This loose piece lies in a straight track and lets a robot column turn a little more than once before it stops. From the middle of the track's floor, the track is 220 mm long, 44 mm wide and 38 mm deep. A dog on the column sweeps past between 47 and 67 mm above the floor and reaches 20 mm outward of the track's centreline. The flange that carries it has its underside at 67 mm and its rim 9 mm inward of that line. The dog pushes with up to 33 kN, either way. The piece carries a bought buffer at each end, 36 mm across and 26 mm high with an M10 × 16 stud, and must travel 52 mm each way before a buffer meets the track's end. Water may stand in the track. We need 1,500 a year.

Travel sets the length: 220 − 2 × 52 − 2 × 26 = 64 mm. The body is 40 mm wide, which leaves 2 mm a side in the track, and 45 mm high, 2 mm under the dog.

Only a tooth may rise into the dog's path. It is 24 × 24 mm, flush with the outer side, so it passes 5 mm outside the flange's rim, and it ends at 70 mm to take the dog's full height. The dog pushes 12 mm above the tooth's root: 33,000 × 12 / 2,304 mm³ = 172 MPa, about half the yield of C45.

The buffers sit lower than the dog, so the slide tries to tip; its shoulder then bears up against the dog. Their M10 threads are 19 mm above the floor, which keeps the buffers 1 mm clear of it.

It is sawn from flat bar, milled round the tooth and hot-dip galvanized. Blackening wouldn't keep rust off in standing water, and a rusted slide can stick in the track. The zinc is about 0.08 mm thick, which the 2 mm gaps easily take. The M10 holes are drilled and tapped afterwards, so that zinc doesn't clog them, and the buffers cover their bare threads.

The model, in FreeCAD:

```python
"""Stop slide. The tooth stands outside the reducer's flange; under load the shoulder behind it bears up against the dog."""

import FreeCAD as App
import Part
from FreeCAD import Vector

PITCH = {3: 0.5, 4: 0.7, 5: 0.8, 6: 1, 8: 1.25, 10: 1.5, 12: 1.75, 16: 2, 20: 2.5, 24: 3}  # ISO 261


def both(size):
    return -size, size


def tapped(places, size, depth):
    pitch = PITCH[size]
    return [(place, round(size - pitch + 0.01, 1), depth + 3 * pitch, size, depth) for place in places]


class TRAILER:
    long = 64
    wide = 40
    high = 70
    shoulder = 45
    tooth = 24
    buffer = 19


class BUFFER:
    stud = (10, 16)


def drills(holes):
    """What drills and taps take out."""
    tools = []
    for place, d, depth, tap, tap_depth in holes:
        r = d / 2
        thread = Part.makeCylinder(tap / 2, tap_depth + 0.5, Vector(0, 0, -tap_depth))
        bore = Part.makeCylinder(r, depth, Vector(0, 0, -depth))
        point = Part.makeCone(0, r, 0.6 * r, Vector(0, 0, -depth - 0.6 * r))
        tool = thread.multiFuse([bore, point]).removeSplitter()
        tools.append(tool.transformed(place.toMatrix()))
    return tools


TRAILER_ENDS = [
    App.Placement(Vector(side * TRAILER.long / 2, 0, TRAILER.buffer), App.Rotation(Vector(0, 1, 0), side * 90))
    for side in both(1)
]
TRAILER_HOLES = tapped(TRAILER_ENDS, BUFFER.stud[0], BUFFER.stud[1] + 3)  # drilled and tapped after galvanizing

slide = Part.makeBox(TRAILER.long, TRAILER.wide, TRAILER.shoulder, Vector(-TRAILER.long / 2, -TRAILER.wide / 2, 0))
tooth = Part.makeBox(
    TRAILER.tooth, TRAILER.tooth, TRAILER.high, Vector(-TRAILER.tooth / 2, TRAILER.wide / 2 - TRAILER.tooth, 0)
)
slide = slide.fuse(tooth).removeSplitter()
slide = slide.cut(drills(TRAILER_HOLES))

result = slide
Part.show(result)
```
